A hardened gear shaft in a small servo needs a bearing for each of its two end journals, 6,000 bearings a year. Measured from the bottom of a blind seat, Ø4.5 and 2.15 mm deep in aluminium, the journal of Ø2.685 reaches from 0.1 mm outward with a 0.15 mm chamfer, and the gear's end face, which must be kept off the aluminium, comes at 2.35 mm. On one of the two journals a 0.2 mm fillet runs into that face. The shaft turns at up to 187 rpm in grease and loads one bearing with 120 N continuously and 480 N for one to three seconds at stall; play on the journal should stay near 0.015 mm, because it shows as backlash.

A rolling bearing small enough for a 4.5 mm seat won't take 480 N, so this is a plain bush. Phosphor bronze runs well on a hardened journal. Over about 1.8 mm of effective length the pressure is 480 / (2.7 × 1.8) = 99 MPa at stall and 25 MPa in continuous use.

It is turned from bar and reamed. The outside is 4.53 mm, 0.03 mm over the seat. Pressing closes the bore by about 0.01 mm even on a mandrel, so it is reamed to 2.71 mm and ends near 2.70 mm, which gives the 0.015 mm of play.

The length of 2.3 mm leaves the bush 0.15 mm proud. Its end is then the gear's thrust face, with 0.05 mm of end play. A 0.2 mm chamfer outside starts the press, and 0.25 mm in the bore leads the journal in and makes room for the fillet, which reaches Ø3.085. A chamfer of 0.15 mm would be a little too small: it opens to Ø3.00, so the bush's edge would meet the fillet about 0.005 mm before the faces touch. With 0.25 mm it opens to Ø3.20 and clears.

The model, in CadQuery:

```python
"""Middle bush."""

import cadquery as cq

MIDDLE_BORE = 2.7
MIDDLE_SEAT_D = 4.5
PIN_LEAD_IN = 0.25  # also makes room for the 0.2 fillet between the journal and the gear's face
BUSH_L = 2.3
BUSH_PRESS = 0.03
BUSH_LEAD_IN = 0.2
BUSH_CLOSURE = 0.01  # solid bronze springs in behind the mandrel, so the bushes are reamed this much larger

seat = MIDDLE_SEAT_D
bore = MIDDLE_BORE

result = (
    cq.Workplane("XY")
    .circle((seat + BUSH_PRESS) / 2)
    .extrude(BUSH_L)
    .faces("<Z")
    .edges()
    .chamfer(BUSH_LEAD_IN)
    .faces(">Z")
    .workplane()
    .hole(bore + BUSH_CLOSURE)
    .faces(">Z")
    .edges(cq.selectors.RadiusNthSelector(0))
    .chamfer(PIN_LEAD_IN)
)
```
